A navigation lidar, 0.83 kg and 103 mm across, must stand level in front of a sheet-steel wall at the top of a cleaning robot. Its axis is 72 mm ahead of the wall, and its base has M4 threads 38 mm to either side of the axis, reached from below. The wall has M4 threads 17 mm below the lidar's base, 40 and 85 mm to either side of the middle. The carrying handle of a vacuum head that is often lifted out ends 129 mm ahead of the wall, 12 mm lower than the base. The head's terminal box stands under the lidar, its top 52 mm below the base, so the head is lifted about 35 mm and then drawn ahead. Floor steps shake it with about 3 g. Hands and the vacuum head will brush against it. 100 a year.

A bracket folded from one sheet is enough here: a flat top, a rear flange for the wall and two side lips. I take 2 mm stainless 304, tumbled and left bare, so knocks from the vacuum head cannot chip any paint.

The top is 220 mm wide and reaches 125 mm out from the wall, 4 mm short of the handle, and leaves the terminal box 50 mm to rise. The rear flange is 27 mm deep and carries the four screw holes.

At 3 g the lidar weighs 24 N, which at 72 mm makes 1.8 N m. The shelf's own 0.56 kg, centred 54 mm from the wall, adds 0.9 N m. The side lips, 16 mm deep, stiffen the top but stop 6 mm before the wall, to leave the rear fold free. There the flat sheet is 208 mm wide, with a section modulus of 139 mm³, and sees 19 MPa. Holes are 4.5 mm for M4, and the lidar's screws go in from the open underside.

The side lips' four lower corners are rounded to 5 mm, for tumbling takes off only the burr and would leave square ones pointed where hands pass.

The part in CadQuery (millimetres):

```python
"""Lidar shelf. The origin lies on the lidar's axis, level with its base; x runs towards the wall, which is at x = 72.
LIDAR_X, LIDAR_Z, MAST_FRONT and the other x and z constants are places on the robot."""

import cadquery as cq

CLEAR = {3: 3.4, 4: 4.5, 5: 5.5, 6: 6.6, 8: 9}  # ISO 273, medium
CAP_T = 2
MAST_FRONT = 595
LIDAR_X, LIDAR_Z, LIDAR_SHELF_X, LIDAR_SHELF_Y, LIDAR_SCREW_Y = 523, 1192, 470, 110, 38
LIDAR_SHELF_SCREW_Z = 1175
LIDAR_SHELF_SCREW_YS = (-85, -40, 40, 85)
SIDES = (-1, 1)


def holes(plane, spots, d, reach=10):
    """Round holes to cut from a piece, reach to each side of plane."""
    return plane.pushPoints(spots).circle(d / 2).extrude(reach, both=True)


t, front, rear, w = CAP_T, LIDAR_SHELF_X - LIDAR_X, MAST_FRONT - LIDAR_X, LIDAR_SHELF_Y

shelf = (
    cq.Workplane("XY", origin=(front, 0, -16))
    .box(rear - front - 3 * t, 2 * w, 16, centered=(False, True, False))
    .edges("|X and >Z")
    .fillet(2 * t)
    .faces("|X or <Z")
    .shell(-t)
    .edges("|Y and <Z")
    .fillet(5)  # the side lips' lower corners, where hands pass
)

wall_flange = (
    cq.Workplane("XY", origin=(0, 0, -27))
    .box(rear, 2 * (w - 3 * t), 27, centered=(False, True, False))
    .edges("|Y and >X and >Z")
    .fillet(2 * t)
    .faces("|Y or <X or <Z")
    .shell(-t)
)

lidar_holes = holes(cq.Workplane("XY"), [(0, s * LIDAR_SCREW_Y) for s in SIDES], CLEAR[4])
wall_holes = holes(
    cq.Workplane("YZ", origin=(rear, 0, 0)),
    [(y, LIDAR_SHELF_SCREW_Z - LIDAR_Z) for y in LIDAR_SHELF_SCREW_YS],
    CLEAR[4],
)

result = shelf.union(wall_flange).cut(lidar_holes).cut(wall_holes)
```
